- Level member at the top or bottom of a machine guard's side wall. Eight a year.
- It fits between a front post and a rear corner cube, 1,190 apart.
- The guard's system is 50 x 50 with 10 mm slots, for posts and cube alike.
- An M8 screw comes in along the axis at each end, reaching up to 23.5 mm deep.
- A middle post stands against it at half length and takes an M8 x 60 screw along its own axis, from this part's far side. The head is 13 across and must not stand proud.
- Panes 5 mm thick sit in its edge. Brackets and sensors are added later, at places not yet fixed.

Slotted profile answers most of this list by itself. The slot holds the panes, and takes nuts wherever a bracket or sensor ends up. For eight lengths a year it only has to be sawn, drilled and tapped, with no welding or painting. I use anodised 6063-T6, cut to 1,190.

The 6.8 mm core is the right size for an M8 thread, so both ends are tapped 26 deep. That covers the longest screw with a little to spare.

For the middle post a 9 mm hole goes through at 595. The screw's head is 13 mm and the slot only 10 wide, so the lips are opened to 14 mm there. The head then sits on the slot's floor, 13.5 below the face. The screw crosses the remaining 36.5 mm and grips the post by 23.5.

CAD program (build123d, mm):

```python
"""Wing rail."""

import math
from build123d import *

PROFILE, SLOT_W, SLOT_LIP, SLOT_DEEP, SLOT_ROOM, CORE_D = 50, 10, 4.5, 13.5, 20, 6.8
GUARD_FRONT = -485
GUARD_BACK = 755
WING_L = GUARD_BACK - GUARD_FRONT - PROFILE
PITCH = {4: 0.7, 5: 0.8, 6: 1, 8: 1.25, 10: 1.5, 12: 1.75, 20: 2.5}
CLEARANCE = {4: 4.5, 5: 5.5, 6: 6.6, 8: 9, 10: 11, 12: 13.5}
CAP_HEAD = {4: 7, 5: 8.5, 6: 10, 8: 13, 10: 16, 12: 18}
X = Vector(1, 0, 0)
Z = Vector(0, 0, 1)
RISING = (Align.CENTER, Align.CENTER, Align.MIN)
CUT = Mode.SUBTRACT
HOLES = []  # the hole table, filled as a piece is built: what is drilled, tapped, reamed or bored in it


def seat(origin, z_dir=Z, x_dir=None):
    return Plane(origin=origin, x_dir=x_dir, z_dir=z_dir).location


def studs(points, way, d, length, mode=Mode.ADD):
    """Round bosses that rise from the points along way."""
    with Locations(*[seat(p, way) for p in points]):
        Cylinder(d / 2, length, align=RISING, mode=mode)


def pierced(points, way, d, depth):
    """Plain holes that sink from the points, in a face that looks along way."""
    studs(points, -Vector(way), d, depth, CUT)


def note(kind, points, way, d, depth, **more):
    HOLES.extend(dict(kind=kind, at=Vector(p), way=Vector(way), d=d, depth=depth, **more) for p in points)


def drilled(points, way, d, depth, through=True):
    pierced(points, way, d, depth)
    note("drill", points, way, d, depth, through=through)


def tapped(points, way, size, depth, through=False, pitch=None):
    pitch = pitch or PITCH[size]
    core = math.ceil((size - pitch) * 10 - 0.01) / 10
    pierced(points, way, size, depth)
    if not through:
        pierced(points, way, core, depth + 3 * pitch)
    note("tap", points, way, size, depth, through=through, pitch=pitch, core=core)


def outline(corners, plane=Plane.XY):
    """A closed sketch through (x, y) or (x, y, corner radius)."""
    with BuildSketch(plane) as sketch:
        with BuildLine():
            Polyline(*[c[:2] for c in corners], close=True)
        make_face()
        for corner in corners:
            if len(corner) > 2 and corner[2]:
                fillet(sketch.vertices().sort_by_distance((*corner[:2], 0))[0], corner[2])
    return sketch.sketch


def profile_corners():
    """Outline and hollows of the 50 x 50 extrusion."""
    face, lip, floor = PROFILE / 2, PROFILE / 2 - SLOT_LIP, PROFILE / 2 - SLOT_DEEP
    half = [(floor, 7), (floor + 3, SLOT_ROOM / 2), (lip, SLOT_ROOM / 2), (lip, SLOT_W / 2), (face, SLOT_W / 2), (face, face - 2)]
    side = [(x, -y) for x, y in half[::-1]] + half
    void = [(14, 14), (face - 2.5, 14), (face - 2.5, face - 2.5), (14, face - 2.5)]
    turned = lambda points, k: [[(x, y), (-y, x), (-x, -y), (y, -x)][k] for x, y in points]
    return [p for k in range(4) for p in turned(side, k)], [turned(void, k) for k in range(4)]


length = WING_L
tapped_ends = True
cross_holes = (WING_L / 2,)

section, voids = profile_corners()
with BuildPart() as member:
    extrude(outline(section), length, dir=Z)
    for void in voids:
        extrude(outline(void), length, dir=Z, mode=CUT)
    pierced([(0, 0)], -Z, CORE_D, length)
    if tapped_ends:
        tapped([(0, 0, 0)], -Z, 8, 26)
        tapped([(0, 0, length)], Z, 8, 26)
    if cross_holes:
        drilled([(PROFILE / 2, 0, z) for z in cross_holes], X, CLEARANCE[8], PROFILE)
        drilled([(PROFILE / 2, 0, z) for z in cross_holes], X, CAP_HEAD[8] + 1, SLOT_LIP + 1, through=False)

result = member.part
```
